- Ends a powered knee's travel, at the straight leg and fully bent. The wearer's knee depends on it.
- Datum: the knee axis, midway between two plates whose inner faces are 44 mm apart.
- A fixed 12 mm pin crosses both plates, 42 mm from the knee axis; the stop sits on it.
- The moving plate is 6 mm thick, from 13 to 19 mm on the outer side of the middle. At either end it meets the stop with a 9 mm flat, which runs outward from a hollow of 13.5 mm radius and leans 17° off the line from the knee axis to the pin, away from the stop.
- A soft ring, 24 mm outside, 18 bore, 5.5 long, must take the first touch.
- Changing the leg's length turns the limb by about 2°, so the straight end must be resettable by as much.
- The inner plate has a 3.2 mm hole 30.5 mm from the knee axis, on the line to the pin.
- Load: 40 N m at the straight end, 70 N m fully bent. Four a year.

At 42 mm from the axis, 70 N m is about 1,700 N, so a solid 7075 piece on the pin is ample. It is turned, and its off-centre bore and threads follow on the mill.

The moving plate bridges a step. Its inner half faces the 22 mm metal body, which ends 16 mm from the middle. Its outer half faces the soft ring on an 18 mm neck. The ring stands 1 mm proud, so it touches about 1.4° early, and then the metal stops the knee.

The bore is 2 mm off centre. Turning the stop on its pin moves its face round the knee and shifts the straight end. A 33 mm flange lies on the inner plate with five M3 holes, 35° apart about the pin. One screw through the plate locks any of them, which moves the end by −2 to +3°. The bent end moves the same way with it, by −3 to +2°. Fixed steps cannot creep as a clamped eccentric could.

CAD program (CadQuery, mm):

```python
"""Knee stop. An eccentric on the stop pin. The shank's plate meets its pad 1.4 degrees before the end of travel, and its metal at the end.
Its five screw holes shift the straight end by -2 to +3 degrees: more than the length settings turn the limb against the tubes.
The origin is on the stop's own turned axis, midway between the two fixed plates, and 44 mm from the knee axis at the middle setting.
Z points to the outer plate and X away from the knee axis; the pin's bore is at x = -2."""

import math
import cadquery as cq

SHANK_INSET = 9  # the shank's plates interleave with the thigh's
TUBE_W = 44
SIDE = TUBE_W / 2
BOND = 0.05
KNEE_PIN_D = 12
KNEE_STOP_D = 22
KNEE_STOP_NECK = 18
KNEE_STOP_THROW = 2
KNEE_STOP_FLANGE_D = 33
KNEE_STOP_FLANGE_T = 5
KNEE_STOP_SCREW_R = 11.5
KNEE_STOP_SETTINGS = (-70, -35, 0, 35, 70)
PLATE_T = 6


def polar(r, angle):
    return r * math.cos(math.radians(angle)), r * math.sin(math.radians(angle))


KNEE_STOP_END, KNEE_STOP_SHOULDER = SIDE - 0.3, SIDE + PLATE_T / 2 - SHANK_INSET
KNEE_STOP_HOLES = [(x - KNEE_STOP_THROW, y) for x, y in (polar(-KNEE_STOP_SCREW_R, angle) for angle in KNEE_STOP_SETTINGS)]

flange = KNEE_STOP_FLANGE_T - SIDE
bore = cq.Workplane("XY", origin=(-KNEE_STOP_THROW, 0, -SIDE)).circle((KNEE_PIN_D + BOND) / 2).extrude(TUBE_W)
screws = cq.Workplane("XY", origin=(0, 0, flange)).pushPoints(KNEE_STOP_HOLES).circle(3 / 2).extrude(-KNEE_STOP_FLANGE_T)

stop = (
    cq.Workplane("XY", origin=(0, 0, -SIDE))
    .circle(KNEE_STOP_FLANGE_D / 2).extrude(KNEE_STOP_FLANGE_T)
    .faces(">Z").workplane()
    .circle(KNEE_STOP_D / 2).extrude(KNEE_STOP_SHOULDER - flange)
    .faces(">Z").workplane()
    .circle(KNEE_STOP_NECK / 2).extrude(KNEE_STOP_END - KNEE_STOP_SHOULDER)
    .faces(">Z").edges().chamfer(0.4)
    .cut(bore)
    .faces("<Z").edges(cq.selectors.RadiusNthSelector(0)).chamfer(0.5)
    .cut(screws)
)

result = stop
```
